A status lamp is soldered on a circuit board, under the plastic deck of a battery pack. A technician looking down from above must see whether it is lit. This part brings the light up.

Heights are from the deck's top face:

1. The board's face is at -11.4 mm; keep 1.5 mm above it free for the lamp.
2. The deck has a tapering hole, 3.3 mm across at the top and 2.3 mm at -8.5 mm, where it ends in four springy fingers.
3. It is pushed in from above by hand, once, and must then stay in without glue.
4. It may stand 2 mm above the deck.
5. Air up to 35 °C; no load but a stray fingertip.
6. Quantity: 50,000 a year.

Clear polycarbonate carries the light and is tough enough to be snapped in. The stem tapers from 3.0 to 2.2 mm, like its hole. At its foot is a ring of 3.0 mm with a cone below it. The cone spreads the fingers by 0.35 mm a side, and they close above the ring with 0.2 mm of play.

The lower end is a flat face of 2 mm, 1.8 mm above the board. On top, a head of 4 mm rests on the deck's face and stops the pipe from going through. It is domed, 1.2 mm high, so that the lamp also shows from the side.

The ring would be an undercut in a mould that opens along the axis. I part the mould lengthwise through the axis instead, and gate it at the rim of the head, away from both ends that pass light.

CAD program (CadQuery, mm):

```python
"""Light pipe. Along x, as it lies in its mould: x = 0 is the deck's top face, and the dome points to +x.

The ring at its foot snaps under the deck's four fingers, the collet. Values named _Z are heights above the pack's underside.
"""

import math

import cadquery as cq

LOW_Z = 16
DOME_D = 4
DOME_H = 1.2
PIPE_D = 3
PIPE_NECK_D = 2.2
PIPE_END_Z = 6.4
COLLET_Z = 7.5
CATCH_PLAY = 0.2

r, neck, end, ring = PIPE_D / 2, PIPE_NECK_D / 2, PIPE_END_Z - LOW_Z, COLLET_Z - CATCH_PLAY - LOW_Z

# the dome is a spherical cap on a 0.4 rim
cap_h = DOME_H - 0.4
dome_r = ((DOME_D / 2) ** 2 + cap_h**2) / (2 * cap_h)
half_angle = math.asin(DOME_D / 2 / dome_r) / 2
dome_mid = (DOME_H - dome_r * (1 - math.cos(half_angle)), dome_r * math.sin(half_angle))

result = (
    cq.Workplane("XY")
    .moveTo(DOME_H, 0)
    .lineTo(end, 0)
    .lineTo(end, neck - 0.1)
    .lineTo(ring - 0.2, r)
    .lineTo(ring, r)
    .lineTo(ring, neck)
    .lineTo(0, r)
    .lineTo(0, DOME_D / 2)
    .lineTo(0.4, DOME_D / 2)
    .threePointArc(dome_mid, (DOME_H, 0))
    .close()
    .revolve(360, (0, 0, 0), (1, 0, 0))
)
```
